This piece ties a hip drive's output to the waist and stops the thigh at both ends of its swing. Heights are from the hip plate's outer face.

- **Drive output:** a 50 mm spigot with its end face at 2.5 mm. It has six M4 threads evenly on a 37 mm circle and a 4 mm dowel on the same circle, midway between two of them and in line with the middle of the lug's swing. The screws come from behind the hip plate. A gauge 29.6 mm across on that face must stay free.
- **Bearing:** a shim of 50 to 55 mm diameter must be pressed at 3.5 mm.
- **Thigh:** its face, 102 mm across, turns at 27 mm. The drive's nose, 80 mm across, reaches down to 8.5, its screw heads on a 73 mm circle to 6.8, a sensor head that ends 37 mm from the axis to 5.7, and a 60 mm encoder ring to 5.
- **Stop:** a lug on the thigh at radius 45.4, 6.6 wide and 22° long, reaches down to 20.5. It swings 129°, then meets rubber bumpers 33° long to the centre of their round far ends, 7.1 wide and 6 high, which this piece holds.

A runaway drive gives about 110 N m at the stop. 300 a year.

The thigh's drive turns inside, so the shape is a bowl: a floor bolted between output and hip plate, a cone round the nose, and a rim that holds the stops. At 110 N m the lug pushes with 110 / 0.0454 ≈ 2.4 kN, and the rim stands well away from the screws. I use 7075, turned from a billet in two chuckings.

The floor is 2.5 mm thick with a 30 mm hole for the gauge. A 1 mm deep recess centres it on the 50 mm spigot, and the ledge round it presses the shim. The inside is 85 mm wide, which clears the nose by 2.5 mm. The rim is 102 mm outside, level with the thigh, and ends 0.5 mm below its face.

The track is milled into the rim, 7.2 mm wide. It leaves a 2 mm outer wall and just breaks into the bore. It spans the swing, the lug and both bumpers, whose far ends bear on solid metal. Two deeper arcs, under the lug's path and opposite it, save weight where no bumper sits.

The part in FreeCAD (millimetres):

```python
"""Hip bell. The hip plate's outer face lies at z = -45, and Z points from it to the thigh.
X points to the dowel and the middle of the lug's swing."""

import math
import FreeCAD as App
import Part
from FreeCAD import Vector

HIP_RANGE = (-21, 108)
CLEAR = {2: 2.4, 2.5: 2.9, 3: 3.4, 4: 4.5, 5: 5.5}


def polar(r, angle, z=0):
    return Vector(r * math.cos(math.radians(angle)), r * math.sin(math.radians(angle)), z)


def circle_of(d, count, start=0, z=0):
    return [polar(d / 2, start + k * 360 / count, z) for k in range(count)]


OUTPUT_Z = -42.5
BEARING_BORE = 50
PEG_D = 4
OUTPUT_PCD = 37
DISC_D = 102
BELL_Z = -45
OUTPUT_SCREWS, OUTPUT_DOWEL = circle_of(OUTPUT_PCD, 6, 30, BELL_Z), polar(OUTPUT_PCD / 2, 0, BELL_Z)
BELL_BORE = 30
HOLLOW_W = 6.4
HOLLOW_Z = -32
STOP_R = 45.4
STOP_ARC = 11
TRACK_W = 7.2
TRACK_DEPTH = 7
BUMPER_ARC = 33
HIP_SWING = (HIP_RANGE[1] - HIP_RANGE[0]) / 2
BEAM_Z = 18
BELL_FLOOR = [(DISC_D / 2, -32), (48.5, -35.5), (33, BELL_Z), (BELL_BORE / 2, BELL_Z), (BELL_BORE / 2, OUTPUT_Z), (BEARING_BORE / 2 + 0.02, OUTPUT_Z), (BEARING_BORE / 2 + 0.02, OUTPUT_Z + 1, 0.3), (33.5, OUTPUT_Z + 1), (42.5, -36.5)]
HIP_BELL_SECTION = [*BELL_FLOOR, (42.5, -BEAM_Z - 0.5), (DISC_D / 2, -BEAM_Z - 0.5, 0.4)]


def arc_slot(r, start, end, width, z0, z1):
    """A slot with round ends along an arc, from z0 up to z1."""
    middle = (start + end) / 2
    inner, outer = r - width / 2, r + width / 2
    start_tip = polar(r, start, z0) + polar(width / 2, start - 90)
    end_tip = polar(r, end, z0) + polar(width / 2, end + 90)
    arcs = [
        Part.Arc(polar(outer, start, z0), polar(outer, middle, z0), polar(outer, end, z0)),
        Part.Arc(polar(outer, end, z0), end_tip, polar(inner, end, z0)),
        Part.Arc(polar(inner, end, z0), polar(inner, middle, z0), polar(inner, start, z0)),
        Part.Arc(polar(inner, start, z0), start_tip, polar(outer, start, z0)),
    ]
    return Part.Face(Part.Wire([arc.toShape() for arc in arcs])).extrude(Vector(0, 0, z1 - z0))


def chamfered(section):
    """The corner points of a turned section, with its chamfers worked out."""
    points = []
    for before, (r, z, *size), after in zip(section[-1:] + section[:-1], section, section[1:] + section[:1]):
        for other in (before, after) if size else ():
            share = size[0] / math.dist((r, z), other[:2])
            points.append((r + (other[0] - r) * share, z + (other[1] - z) * share))
        points += [] if size else [(r, z)]
    return points


def turn(section):
    points = [Vector(r, 0, z) for r, z in chamfered(section)]
    face = Part.Face(Part.makePolygon(points + points[:1]))
    return face.revolve(Vector(0, 0, 0), Vector(0, 0, 1), 360)


def output_holes():
    holes = [Part.makeCylinder(CLEAR[4] / 2, 3, p) for p in OUTPUT_SCREWS]
    return holes + [Part.makeCylinder((PEG_D + 0.05) / 2, 3, OUTPUT_DOWEL)]


def stop_track(swing):
    reach = swing + STOP_ARC + BUMPER_ARC
    return arc_slot(STOP_R, -reach, reach, TRACK_W, -BEAM_Z - TRACK_DEPTH, -BEAM_Z)


def hip_bell_hollows():
    """They save weight, under the lug's track and across from it."""
    beyond = HIP_SWING + STOP_ARC + BUMPER_ARC + 16
    return [arc_slot(STOP_R, start, end, HOLLOW_W, HOLLOW_Z, -BEAM_Z)
            for start, end in ((-HIP_SWING, HIP_SWING), (beyond, 360 - beyond))]


bell = turn(HIP_BELL_SECTION)
for tool in [stop_track(HIP_SWING), *hip_bell_hollows(), *output_holes()]:
    bell = bell.cut(tool)

result = bell.removeSplitter()
Part.show(result)
```
